- Holds a padded sleeve of cables and air hoses against the side of a robot's forearm, so that it can't slide or chafe as the arm swings.
- Sleeve: 44 mm across when free; it may be squeezed to 40.
- Forearm: a flat pad 71 mm long and 111 high, with two M8 threads 84 mm apart, one above and one below the sleeve. The sleeve's middle passes halfway between them.
- Fitted last, over a sleeve that is already in place, with a hex key from the side.
- Solvent vapour, dust and occasional knocks.
- Three to a robot: 180 a year.

The sleeve is in place first, so the holder has to go over it from the side: a hat-shaped strap with a foot above and below. It is laser-cut from 3 mm S235, folded with four bends of 3 mm inside radius, and painted.

The hollow is 42 mm wide and 40 high. When the feet come down on the pad, a 44 mm sleeve is squeezed by 4 mm, and that grip keeps it from sliding. The depth sets the squeeze, so the fitter can't crush the hoses by overtightening.

The strap is 50 mm wide, which spreads the pressure along the padding and stays within the pad's 71. Left square, its cut edges would chafe the padding where the sleeve swells out again past them, so the two on the sleeve's side are rounded to 1 mm. That is done on the flat blank, from end to end, before it is folded.

Each foot has a 9 mm hole, 42 mm from the middle. An M8 head there keeps about 8 mm from the bend, room enough for the key. The feet end 12 mm beyond the holes, at 108 mm overall, just inside the pad.

CAD program (FreeCAD, mm):

```python
"""Forearm saddle.

X runs up the forearm's side, Y out from the pad and Z along the sleeve.
The origin lies on the pad, halfway between the screws, at one edge of the strap.
"""

import math
import FreeCAD as App
import Part
from FreeCAD import Vector

CLEAR = {4: 4.5, 5: 5.5, 6: 6.6, 8: 9, 10: 11, 12: 13.5, 16: 17.5, 20: 22}
THIN_SLEEVE_D = 40  # as the saddles squeeze the padded sleeves; elsewhere they are 4 thicker
STRAP, STRAP_WIDE, STRAP_FOOT = 3, 50, 12
EDGE_ROUND = 1  # of the cut edges on the sleeve's side, made on the flat blank


def outline(points):
    """A closed wire through points (x, y, r), with its square corners rounded by r."""
    bends = []
    for before, here, after in zip(points[-1:] + points[:-1], points, points[1:] + points[:1]):
        corner, r = Vector(here[0], here[1], 0), here[2]
        a = (Vector(before[0], before[1], 0) - corner).normalize()
        b = (Vector(after[0], after[1], 0) - corner).normalize()
        middle = corner + (a + b) * (r * (1 - math.sqrt(0.5)))
        bends.append((corner + a * r, middle, corner + b * r, r))
    edges = []
    for (start, middle, end, r), after in zip(bends, bends[1:] + bends[:1]):
        if r:
            edges.append(Part.Arc(start, middle, end).toShape())
        edges.append(Part.LineSegment(end, after[0]).toShape())
    return Part.Wire(edges)


sleeve = THIN_SLEEVE_D
inner, high, foot = sleeve / 2 + 1, sleeve, sleeve / 2 + STRAP + 19 + STRAP_FOOT
outer, radius = inner + STRAP, STRAP

under = [(-foot, 0, 0), (-inner, 0, radius + STRAP), (-inner, high, radius),
         (inner, high, radius), (inner, 0, radius + STRAP), (foot, 0, 0)]
over = [(-foot, STRAP, 0), (-outer, STRAP, radius), (-outer, high + STRAP, radius + STRAP),
        (outer, high + STRAP, radius + STRAP), (outer, STRAP, radius), (foot, STRAP, 0)]
piece = Part.Face(outline(under + over[::-1])).extrude(Vector(0, 0, STRAP_WIDE))

# from the hollow's roof the rounding runs on through the bends to the ends of the feet
roof = [e for e in piece.Edges
        if abs(e.CenterOfMass.x) < 1e-3 and abs(e.CenterOfMass.y - high) < 1e-3]
piece = piece.makeFillet(EDGE_ROUND, roof)

for x in (STRAP_FOOT - foot, foot - STRAP_FOOT):
    piece = piece.cut(Part.makeCylinder(CLEAR[8] / 2, STRAP + 2, Vector(x, -1, STRAP_WIDE / 2), Vector(0, 1, 0)))

result = piece
Part.show(result)
```
